**Job:** the core of a track tensioner's spring pack. It links the bolt that cages the springs to the plunger that pushes them, and keeps the inner spring straight. 300 a year.

**Neighbours, from the plunger's shoulder forward:**
- Plunger: shoulder 60 mm across, M24 stud 32 mm long. It must come off without freeing the springs.
- Rear spring seat: from 0.5 to 26.5 mm, bore 48 mm, with a recess of 59 mm in its back, 7.5 deep. The springs push it toward the plunger.
- Inner spring: 48 mm bore, from 26.5 to 258.5 mm.
- Caging bolt: shoulder 35 mm across, seating at 213.5 mm; M24 stud 80 mm long.
- Front spring seat: its 46 mm nose stops against this part after 25 mm of recoil.

**Load:** 70 kN at rest, 106 kN at the end of recoil. Walls at the sides and a roof above, but open below, so mud and water reach it.

The springs must stay caged when the plunger is unscrewed, so this part has to hold the rear seat by itself. It does so with a 58 mm head, 8 thick, sunk in the seat's recess. The head stands 0.5 mm proud, so the plunger bears on it and not on the seat. With the plunger off, 70 kN puts 58 MPa of shear in the head's root, which C45 carries easily.

In front of the head a 48.06 mm land is a press fit in the seat. The rest is a 46 mm stem, 1 mm clear of the inner spring all round, which keeps that spring from bowing.

The part is 213.5 mm long. Its front face is the caging bolt's seat and the stop for recoil. Both ends are tapped M24: 85 mm deep in front for the long stud, 37 behind. All of it is turned from bar, and the ends are tapped in a jig.

The part in CadQuery (millimetres):

```python
"""Spring guide. Its sunk head holds the rear spring seat against the springs, so the plunger can be unscrewed from it without freeing them.
z = 0 is the front face, where the caging bolt seats; z runs to the rear, and the plunger's shoulder lies at z = 213.5."""

from math import radians, tan
import cadquery as cq

WINDOW = (35, 308)
RECOIL = 25
ADJUST = 60
SPRING_L = 260
SPIGOT_L = 16
DISC_T = 12
BOSS_L = 14
STEM_D = 46
NOSE_L = 20
STUD_D = 24
SHAFT_STUD_L = 80
ROD_STUD_L = 32
GUIDE_HEAD_D, GUIDE_HEAD_L, GUIDE_PROUD, GUIDE_SEAT_D, GUIDE_TIGHT = 58, 8, 0.5, 48, 0.06
VALVE_X = WINDOW[0] + 20
VALVE_AT = 39
CYLINDER_X = VALVE_X - VALVE_AT
ROD_X = CYLINDER_X - ADJUST - 1
REACTION_X = ROD_X - GUIDE_PROUD - DISC_T
SPRING_X = REACTION_X - SPRING_L
BLOCK_X, BLOCK_L = SPRING_X - DISC_T - SPIGOT_L, SPIGOT_L + DISC_T + BOSS_L + NOSE_L
SHAFT_L = BLOCK_L + RECOIL
GUIDE_X = BLOCK_X + SHAFT_L
GUIDE_L = ROD_X - GUIDE_X


def tand(a):
    return tan(radians(a))


def turned(*corners):
    """A solid of revolution about z through corners (radius, z)."""
    return cq.Workplane("XZ").polyline(corners).close().revolve(360, (0, 0, 0), (0, 1, 0))


def opened(d, length, core, depth):
    """The room of a blind hole down from z = 0 that is drilled to core, then tapped or reamed to d."""
    return turned((0, 0), (d / 2, 0), (d / 2, -length), (core / 2, -length), (core / 2, -depth), (0, -depth - core / 2 / tand(70)))


def tapped(d, pitch, thread, depth):
    return opened(d, thread, d - pitch, depth)


GUIDE_TAPS = [(length + 5, length + 14) for length in (SHAFT_STUD_L, ROD_STUD_L)]


def spring_guide_outside():
    r, seat, head, boss = STEM_D / 2, (GUIDE_SEAT_D + GUIDE_TIGHT) / 2, GUIDE_L - GUIDE_HEAD_L, GUIDE_L - GUIDE_PROUD - DISC_T - BOSS_L
    return [(r - 1, 0), (r, 1), (r, boss - 2), (seat, boss), (seat, head), (GUIDE_HEAD_D / 2, head), (GUIDE_HEAD_D / 2, GUIDE_L)]


front_tap, rear_tap = [tapped(STUD_D, 3, *depths) for depths in GUIDE_TAPS]

result = (
    turned((0, 0), *spring_guide_outside(), (0, GUIDE_L))
    .cut(front_tap.rotate((0, 0, 0), (1, 0, 0), 180))
    .cut(rear_tap.translate((0, 0, GUIDE_L)))
)
```
